A small three-phase generator measures the speed of a servo motor, up to 3,000 rpm. We need the sheet for its stator: 20 of them make a stack 10 mm long, or 60,000 sheets a year.

A six-pole ring magnet, 34.8 across, turns inside with a gap of at least 0.5. The stack is glued into a carrier with a 58.1 bore. A pin of 2 mm diameter points inward from the carrier on the +y side, with its tip at radius 28, and must fix the stack's angle, as the phases are read against the rotor's position. The winding is fine 0.15 wire, wound in place, and hardly any current flows. It sits in a closed, dry space behind a warm bearing.

Six poles and three phases at one slot each make 18 slots. The sheet is 0.5 mm coated M400-50A, stamped in a progressive die: at 3,000 rpm the field turns over at 150 Hz, for which that is thin enough.

The bore is 36 mm, a gap of 0.6 a side. The outside is 58 mm, which leaves 0.05 a side for glue. Slots open by 1.4 mm, wide enough to feed 0.15 wire through, and widen outward so that the teeth stay about 2.9 mm wide. Behind them 3.5 mm of iron closes the circuit.

The pin's notch is 2.1 wide, so the stack can turn by only 0.05 mm either way at its edge. It reaches in to radius 27.6, which clears the pin's tip by 0.4. It lies behind a tooth and not behind a slot, where it would cut the iron to 2.1 mm.

CAD program (FreeCAD, mm):

```python
"""Tacho lamination."""

import math

import FreeCAD as App
import Part
from FreeCAD import Vector

SHEET = 0.5
TACHO_R = 29
TACHO_BORE_R = 18
TACHO_SLOTS = 18
TACHO_PIN_D = 2
TACHO_PIN_R = TACHO_R - 1
TACHO_NOTCH_HALF = [(TACHO_PIN_R - 0.4, TACHO_PIN_D / 2 + 0.05, 0.3), (TACHO_R + 1, TACHO_PIN_D / 2 + 0.05)]
TACHO_SLOT_HALF = [(TACHO_BORE_R - 1, 0.7), (18.8, 0.7), (19.5, 2), (25.5, 3, 2)]

Z = Vector(0, 0, 1)


def outline(corners):
    """A face through corners; a third number rounds that corner."""
    points = [Vector(c[0], c[1], 0) for c in corners]
    bends = []
    for i, corner in enumerate(corners):
        p = points[i]
        if len(corner) < 3:
            bends.append([p])
            continue
        r = corner[2]
        before = (points[i - 1] - p).normalize()
        after = (points[(i + 1) % len(points)] - p).normalize()
        half_angle = before.getAngle(after) / 2
        setback = r / math.tan(half_angle)
        middle = p + (before + after).normalize() * (r / math.sin(half_angle) - r)
        bends.append([p + before * setback, middle, p + after * setback])
    edges = []
    for i, bend in enumerate(bends):
        edges.append(Part.LineSegment(bends[i - 1][-1], bend[0]).toShape())
        if len(bend) == 3:
            edges.append(Part.Arc(*bend).toShape())
    return Part.Face(Part.Wire(edges))


def both_sides(half):
    """An outline that is symmetric about x, from its upper half."""
    return [(x, -y, *r) for x, y, *r in half] + half[::-1]


def lamination(outer, bore, slots, slot_half, notch_half, notch_angle):
    # the seam of the rim falls in the notch
    disc = Part.makeCylinder(outer, SHEET).rotated(Vector(), Z, notch_angle)
    ring = disc.cut(Part.makeCylinder(bore, SHEET))
    slot = outline(both_sides(slot_half)).extrude(Z * SHEET)
    notch = outline(both_sides(notch_half)).extrude(Z * SHEET)
    cutters = [slot.rotated(Vector(), Z, i * 360 / slots) for i in range(slots)]
    cutters.append(notch.rotated(Vector(), Z, notch_angle))
    return ring.cut(cutters)


TACHO_SHEET = (TACHO_R, TACHO_BORE_R, TACHO_SLOTS, TACHO_SLOT_HALF, TACHO_NOTCH_HALF, 90)

result = lamination(*TACHO_SHEET)
Part.show(result)
```
